When a child holds a leg of this walking toy, its gear train has to slip. The last wheel, in acetal, runs free on the shaft, and a spring presses it flat against this part, which turns with the shaft. The wheel's face will be grooved to match whatever you choose.

The shaft is 2 mm and knurled here, with a step to 2.5 mm that lies level with the wheel's face. From the step back to the frame there is 2.75 mm. A neighbouring gear limits the diameter to 19 mm.

The spring gives 10 N and gains about 4 N for each millimetre that the wheel lifts. Walking peaks at 46 mN m in either direction and must not slip; slip should come near 75 mN m. Everything is greased. 200,000 a year are needed.

A flat friction face would vary with the grease: 10 N at 5 mm radius and a coefficient of 0.1 gives only 5 mN m. Teeth with sloping flanks carry most of the torque by shape.

Twelve teeth, 0.6 mm high with 45° flanks, lie at a mean radius of 4.9 mm. Lifted over them, the spring gives about 12.5 N, so the flanks alone hold 12.5 × 4.9 = 61 mN m. Friction on them should bring the slip to about 75, which is to be tested. The flanks are alike on both sides, so it slips equally both ways.

The disc is 12 mm across and 2.6 mm thick, leaving 0.15 mm to the frame. Its 1.96 mm bore presses onto the knurl up to the step. It is moulded in nylon, so that it does not rub acetal on acetal, and parts at the toothed face.

The part in CadQuery (millimetres):

```python
"""Clutch dog. z = 0 is its face toward the frame; the toothed face, level with the shaft's step, is at z = 2.6."""

import math
import cadquery as cq

DRAFT = 0.6  # degrees, on the disc's rim; the bore is straight
GRIP = 0.04  # on the diameter of a press fit
SHAFT_D = 2
DOG_X = (3.1, 5.7)
DOG_D = 12
DOG_TEETH = 12
DOG_HIGH = 0.6


def lean(length, draft=DRAFT):
    return abs(length) * math.tan(math.radians(draft))


def led_in(d, z0, z1, lead=0.3):
    """A bore along z with a lead-in at each end."""
    corners = [(0, z0), (d / 2 + lead, z0), (d / 2, z0 + lead), (d / 2, z1 - lead), (d / 2 + lead, z1), (0, z1)]
    return cq.Workplane("XZ").polyline(corners).close().revolve(360, (0, 0, 0), (0, 1, 0))


def ridge(r0, r1, z, high, crest):
    """A tooth along x that stands on z, with flanks of 45 degrees; it hangs down if high is negative."""
    foot = crest / 2 + abs(high)
    return (
        cq.Workplane("YZ", origin=(r0, 0, 0))
        .polyline([(-foot, z), (foot, z), (crest / 2, z + high), (-crest / 2, z + high)])
        .close()
        .extrude(r1 - r0)
    )


high = DOG_X[1] - DOG_X[0]
dog = (
    cq.Workplane("XZ")
    .polyline([(0, 0), (DOG_D / 2 - lean(high), 0), (DOG_D / 2, high), (0, high)])
    .close()
    .revolve(360, (0, 0, 0), (0, 1, 0))
)

tooth = ridge(DOG_D / 2 - 2, DOG_D / 2 - 0.2, high, DOG_HIGH, 0.3)
for k in range(DOG_TEETH):
    dog = dog.union(tooth.rotate((0, 0, 0), (0, 0, 1), 360 * k / DOG_TEETH))

result = dog.cut(led_in(SHAFT_D - GRIP, 0, high, 0.1))
```
